- Folding leg on the end cap of a camera slider. Datum: pivot axis and hub face, outward positive.
- The cap's face, at −0.2 mm, has 36 radial tooth gaps, 0.9 mm deep, radii 9.3 to 12.7 mm, flanks 35° from the axis.
- Pivot bore: mouth at −3.7 mm, 15.7 mm across, narrowing to 15 mm over 13.5 mm.
- An M4 draw rod through the pivot rocks slightly and pulls 180 to 320 N.
- Its cam lever is 14.3 mm wide and reaches 42 mm from the rod; it must lie flush and leave room for a fingertip. The cam's saddle, 14.6 × 14.3 mm, sits at +3 mm.
- Foot: 17 mm across, 16 mm long, its end a half ball, with 17 mm of M8 stem.
- Folded across the cap, the leg passes a crown at +3.3 mm and stays within 116 mm of the pivot. It lies 13° or 17° aslant, past the other leg's hub, which is 28 mm across and 100 mm away.
- The foot carries 46 N, up to 30° from plumb and 9 mm out.
- 20,000 a year.

Teeth, pivot, lever bed and shank can all come from one die, so the leg is cast in A380. Only the foot's hole is drilled and tapped.

The shank ends 81 mm from the pivot, 97 mm with its foot, well inside the cap's far edge. The folded foot lies beside the other hub: even at 13° the centres of its ball and that hub are 24 mm apart, and they touch at 22.5 mm. At 30°, with the foot 9 mm out, 46 N makes 2.2 N m. The teeth hold 180 / tan 35° × 11 mm = 2.8 N m at the lowest pull.

The pivot is 16 mm long and tapers by its casting draft to match the bore, with about 0.2 mm of play. Its hollow widens toward the tip, so the rod can rock.

The lever lies in a channel in the outer face. A dished hollow under and beyond its tip admits a finger.

The back is cored in two pockets with a drafted rib between, which keeps the walls even. It is also cut back to at least 3.7 mm beyond the hub, so that the folded leg passes the crown.

CAD program (build123d, mm):

```python
"""Leg."""

import functools
import math
from bisect import bisect
from itertools import accumulate
from build123d import *

DRAFT_OUT, DRAFT_IN, CORNER_R = 1.5, 3, 0.6  # die castings
TEETH, TOOTH_INNER_R, TOOTH_OUTER_R, TOOTH_MESH, TOOTH_FLANK, HUB_GAP = 36, 9.5, 12.5, 0.7, 35, 0.2
LEG_LENGTH, LEG_T, LEG_MID, HUB_R, HUB_ROLL = 81, 21, 12.5, 14, 5
FOOT_D = 17
LEG_ROWS = [(0, HUB_R, -8, 19, 2.7, 8), (7, 13.1, -8, 20.5, 3.2, 8), (15, 11.6, -5, LEG_T, 3.8, 6), (26, 10.3, 0, LEG_T, 4, 4.5),
            (41, 9.5, 2, LEG_T, 3.6, 3.5), (56, 8.9, 3, LEG_T, 2.4, 2.6), (66, 8.7, 3.8, LEG_T, 2, 2), (LEG_LENGTH, FOOT_D / 2, 4, LEG_T, 2, 2)]
LEG_BACK = [(13, 0), (19, 4.2), (56, 5.5), (57, 4.3), (70, 3.7)]  # the last flat keeps the folded shank clear of the cap
LEG_POCKET_X, LEG_POCKET_HALF, LEG_POCKET_TOP, LEG_RIB_T = (16, 56), (8.6, 5.6), 10.6, 1.5
PIVOT_D, PIVOT_LENGTH, PIVOT_BORE, PIVOT_CORE_DRAFT = 15.7, 16, 8, 5
CHEEK_SLOT_R, CHEEK_SLOT_W, CHEEK_SLOT_ARC, CHEEK_SLOT_DEPTH = 10.7, 3.2, 32, 8
CHANNEL_HALF, CHANNEL_TIP_HALF, CHANNEL_END, CHANNEL_SILL = 7.35, 6.5, 56, 7
CHANNEL_FLOOR, CHANNEL_WEB, CAM_ROOM, STOP_X = 3, 12.9, 8.6, 28
HOLLOW_X, HOLLOW_FLOOR, HOLLOW_R, HOLLOW_WALL = 46, 9.4, 28, 1.8  # the dish that lets a fingertip under the lever
CHEVRON_X, CHEVRON_LENGTH, CHEVRON_HALF, CHEVRON_W, CHEVRON_FLOOR_R = 62, 6, 4.5, 1.2, 8.2
STEM_D = 8
STEM_TAP_DEPTH = 19.2
STEM_DRILL_DEPTH = 22
STEM_PITCH = 1.25
LEVER_PIVOT = 13.1
LEVER_T = 3.6
LEVER_CAM_AT = (-0.3, -1.9)
SADDLE_LENGTH = 14.6
LEVER_TOP = LEG_T - 0.2 - LEVER_PIVOT
FAR = 100


def tan(degrees):
    return math.tan(math.radians(degrees))


def polar(r, degrees, about=(0, 0)):
    return (about[0] + r * math.cos(math.radians(degrees)), about[1] + r * math.sin(math.radians(degrees)))


def turned(points):
    """A solid of revolution about Z through the points (radius, z)."""
    with BuildPart() as part:
        with BuildSketch(Plane.XZ):
            Polygon(*points, align=None)
        revolve(axis=Axis.Z)
    return part.part


def drafted(outline, height, angle):
    """An upright prism on the outline, whose walls lean inward by the angle."""
    with BuildPart() as prism:
        extrude(outline, amount=height, dir=(0, 0, 1))
        draft([f for f in prism.faces() if abs(f.normal_at().Z) < 0.1], Plane.XY.offset(outline.vertices()[0].Z), angle)
    return prism.part


def inside_corners(hollow):
    """The sharp edges of a cored hollow, but for those round its mouth, which is its lowest face."""
    mouth = hollow.faces().sort_by(Axis.Z)[0].edges()
    normals = {}
    for face in hollow.faces():
        for edge in face.edges():
            normals.setdefault(edge, []).append(face.normal_at(edge @ 0.5))
    return [edge for edge, pair in normals.items() if edge not in mouth and pair[0].get_angle(pair[-1]) > 15]


def core(outline, depth, under=None, clear_of=None, radius=CORNER_R):
    """A cored hollow with drafted walls and round corners, whose roof follows what lies over it."""
    with BuildPart() as hollow:
        add(drafted(outline, depth, DRAFT_IN))
        if under:
            add(under, mode=Mode.INTERSECT)
        if clear_of:
            add(clear_of, mode=Mode.SUBTRACT)
        fillet(inside_corners(hollow.part), radius)
    return hollow.part


def peg(d, start, end, draft):
    """A drafted round, d across at z = start, that grows toward z = end."""
    return turned([(0, start), (d / 2, start), (d / 2 + abs(end - start) * tan(draft), end), (0, end)])


def tapped_hole(d, pitch, tap_depth, drill_depth):
    """A blind tapped hole from z = 0 upward, with the drill's point."""
    r = (d - pitch) / 2
    return turned([(0, -1), (d / 2, -1), (d / 2, tap_depth), (r, tap_depth), (r, drill_depth), (0, drill_depth + r * tan(20))])


def face_tooth(above, below, spare=0):
    """A tooth that points down and lies along X. At z = 0 it is as wide as the gap beside it."""
    flare = above * tan(TOOTH_FLANK)
    edge = [(r, r * tan(90 / TEETH) + flare) for r in (TOOTH_INNER_R - flare - spare, TOOTH_OUTER_R + flare + spare)]
    with BuildPart() as tooth:
        with BuildSketch(Plane.XY.offset(above).rotated((180, 0, 0))):
            Polygon(*[(x, -y) for x, y in edge], *edge[::-1], align=None)
        extrude(amount=above + below, taper=TOOTH_FLANK)
    return tooth.part


def widest(x):
    """The height of a leg's widest line, which rolls down over the back of the hub."""
    return LEG_MID - HUB_ROLL * (min(x, 0) / HUB_R) ** 2


def leg_section(x, half, low, high, above, below, lean):
    """The outline across the leg at x. Both halves lean in from the widest line."""
    edges, mid = [], widest(x)
    for rise, power in ((high - LEG_MID, above), (low - mid, below)):
        inward = min(lean * abs(rise), 0.6 * half)
        turns = [k * math.pi / 400 for k in range(401)]
        shares = [abs(math.sin(t)) ** (2 / power) if 0 < k < 400 else 0 for k, t in enumerate(turns)]
        fine = [Vector(x, (half - inward * s) * math.copysign(abs(math.cos(t)) ** (2 / power), math.cos(t)), mid + rise * s) for t, s in zip(turns, shares)]
        run = [0, *accumulate((b - a).length for a, b in zip(fine, fine[1:]))]
        spots = [(bisect(run, s := run[-1] * k / 12) - 1, s) for k in range(1, 12)]
        points = [fine[0], *(fine[i] + (fine[i + 1] - fine[i]) * ((s - run[i]) / (run[i + 1] - run[i])) for i, s in spots), fine[-1]]
        ways = [Vector(0, -inward, way * rise).normalized() * (run[-1] / 12) for way in (1, -1)]
        edges.append(Edge.make_spline(points, ways, parameters=list(range(13)), scale=False))
    return Wire(edges)


def evenly(rows, count):
    """Rows at even steps, on curves that pass through the given ones and never overshoot them."""
    steps = [math.hypot(b[0] - a[0], b[1] - a[1]) for a, b in zip(rows, rows[1:])]
    rates = [[(v - u) / h for u, v in zip(a, b)] for a, b, h in zip(rows, rows[1:], steps)]
    slopes = [rates[0], *([2 * p * q / (p + q) if p * q > 0 else 0 for p, q in zip(a, b)] for a, b in zip(rates, rates[1:])), rates[-1]]
    out = []
    for i in range(count):
        s, k = i * sum(steps) / (count - 1), 0
        while k < len(steps) - 1 and s > steps[k]:
            s, k = s - steps[k], k + 1
        t, h = s / steps[k], steps[k]
        out.append([(1 + 2 * t) * (1 - t) ** 2 * a + t * (1 - t) ** 2 * h * p + t * t * (3 - 2 * t) * b + t * t * (t - 1) * h * q
                    for a, b, p, q in zip(rows[k], rows[k + 1], slopes[k], slopes[k + 1])])
    return out


@functools.cache
def leg_skin():
    """A round hub that flows into a round shank."""
    _, _, low, high, above, below = LEG_ROWS[0]
    rim = [polar(HUB_R, angle) for angle in range(170, 90, -10)]
    hub = [(x, half, low, high + x * (high - LEG_MID - 1.5) / HUB_R, above, below) for x, half in rim]
    rows = evenly(hub + LEG_ROWS, 30)
    lean = [tan(DRAFT_OUT + 0.3) * (HUB_R / row[1] if row[0] < 0 else 1) for row in rows]
    return Solid.make_loft([leg_section(*row, k) for row, k in zip(rows, lean)])


def finger_hollow(wall=0):
    return Location((HOLLOW_X, 0, HOLLOW_FLOOR + HOLLOW_R), (90, 0, 0)) * Pos(0, 0, -HUB_R) * Solid.make_cylinder(HOLLOW_R + wall, 2 * HUB_R)


@functools.cache
def leg_channel():
    """The bed of the lever, and the finger hollow under and beyond its tip."""
    rear, front = (LEVER_CAM_AT[0] + side * (SADDLE_LENGTH / 2 + 0.1) for side in (-1, 1))
    with BuildPart() as bed:
        with BuildSketch(Plane.XZ):
            Polygon((-FAR, 0), (FAR, 0), (FAR, CHANNEL_WEB), (CAM_ROOM + 2.5, CHANNEL_WEB), (front, CHANNEL_FLOOR),
                    (rear, CHANNEL_FLOOR), (-CAM_ROOM, CHANNEL_SILL), (-FAR, CHANNEL_SILL), align=None)
        extrude(amount=HUB_R - 1, both=True)
        add(finger_hollow(), mode=Mode.SUBTRACT)
    with BuildPart() as channel:
        with BuildSketch(Plane.XY.offset(CHANNEL_FLOOR)) as plan:
            Polygon((-2 * HUB_R, -CHANNEL_HALF), (CAM_ROOM, -CHANNEL_HALF), (CHANNEL_END, -CHANNEL_TIP_HALF),
                    (CHANNEL_END, CHANNEL_TIP_HALF), (CAM_ROOM, CHANNEL_HALF), (-2 * HUB_R, CHANNEL_HALF), align=None)
            fillet(plan.vertices().group_by(Axis.X)[-1], CHANNEL_TIP_HALF - 1)
        extrude(amount=LEG_T, taper=-DRAFT_OUT)
        add(bed.part, mode=Mode.SUBTRACT)
        # the closed lever rests on a pip
        with Locations((STOP_X, 0)):
            add(peg(3, LEVER_PIVOT + LEVER_TOP - LEVER_T, CHANNEL_WEB - 1, 10), mode=Mode.SUBTRACT)
    return channel.part


@functools.cache
def leg_back():
    """What is taken from the side that faces the cap: its flats and two cored pockets."""
    (start, end), (wide, narrow), rib = LEG_POCKET_X, LEG_POCKET_HALF, LEG_RIB_T / 2
    with BuildSketch() as pockets:
        Polygon((start, rib - 0.2), (end - 0.5, rib - 0.2), (end - 0.5, narrow), (start + 10, wide - 1), (start, wide), align=None)
        fillet(pockets.vertices(), 2)
        mirror(about=Plane.XZ)
    # a slot in each cheek of the hub
    with BuildSketch() as slots:
        for side in (-90, 90):
            SlotArc(CenterArc((0, 0), CHEEK_SLOT_R, side - CHEEK_SLOT_ARC / 2, CHEEK_SLOT_ARC), CHEEK_SLOT_W)
    with BuildPart() as back:
        with BuildSketch(Plane.XZ):
            Polygon((-2 * HUB_R, -10), (LEG_BACK[-1][0] + 4, -10), *LEG_BACK[::-1], (-2 * HUB_R, 0), align=None)
        extrude(amount=2 * HUB_R, both=True)
        add([core(pocket, LEG_POCKET_TOP, clear_of=finger_hollow(HOLLOW_WALL)) for pocket in pockets.faces()])
        add([core(slot, CHEEK_SLOT_DEPTH) for slot in slots.faces()])
    return back.part


def chevron():
    """An arrow toward the foot, sunk in the outer face."""
    x, tip = CHEVRON_X, CHEVRON_X + CHEVRON_LENGTH
    with BuildPart() as mark:
        with BuildSketch(Plane.XY.offset(LEG_MID + 2)):
            Polygon((x, -CHEVRON_HALF), (x + CHEVRON_W, -CHEVRON_HALF), (tip + CHEVRON_W, 0), (x + CHEVRON_W, CHEVRON_HALF), (x, CHEVRON_HALF), (tip, 0), align=None)
        extrude(amount=FOOT_D / 2)
        with Locations((x, 0, LEG_MID)):
            Cylinder(CHEVRON_FLOOR_R, 30, rotation=(0, 90, 0), mode=Mode.SUBTRACT)
    return mark.part


@functools.cache
def leg_casting():
    with BuildPart() as casting:
        add(leg_skin())
        add(leg_back(), mode=Mode.SUBTRACT)
        add(leg_channel(), mode=Mode.SUBTRACT)
        add(chevron(), mode=Mode.SUBTRACT)
        # the hollow pivot, which turns and slides in its bore on PTFE grease and lets the draw rod swing
        tip = PIVOT_D / 2 - PIVOT_LENGTH * tan(DRAFT_OUT)
        add(turned([(0, -PIVOT_LENGTH), (tip - 0.4, -PIVOT_LENGTH), (tip, 0.4 - PIVOT_LENGTH), (PIVOT_D / 2, 0), (0, 0)]))
        add(peg(PIVOT_BORE, CHANNEL_FLOOR, -PIVOT_LENGTH, PIVOT_CORE_DRAFT), mode=Mode.SUBTRACT)
        # the face teeth, which leave out the slots in the cheeks
        tooth = face_tooth(HUB_GAP + TOOTH_MESH / 2, TOOTH_MESH / 2)
        angles = [k * 360 / TEETH for k in range(TEETH)]
        add([Location((0, 0, -HUB_GAP - TOOTH_MESH / 2), angle) * tooth for angle in angles if abs(angle % 180 - 90) > CHEEK_SLOT_ARC / 2 + 360 / TEETH])
    return casting.part


with BuildPart() as leg:
    add(leg_casting())
    with Locations(Plane((LEG_LENGTH, 0, LEG_MID), z_dir=(-1, 0, 0))):
        add(tapped_hole(STEM_D, STEM_PITCH, STEM_TAP_DEPTH, STEM_DRILL_DEPTH), mode=Mode.SUBTRACT)

result = leg.part
```
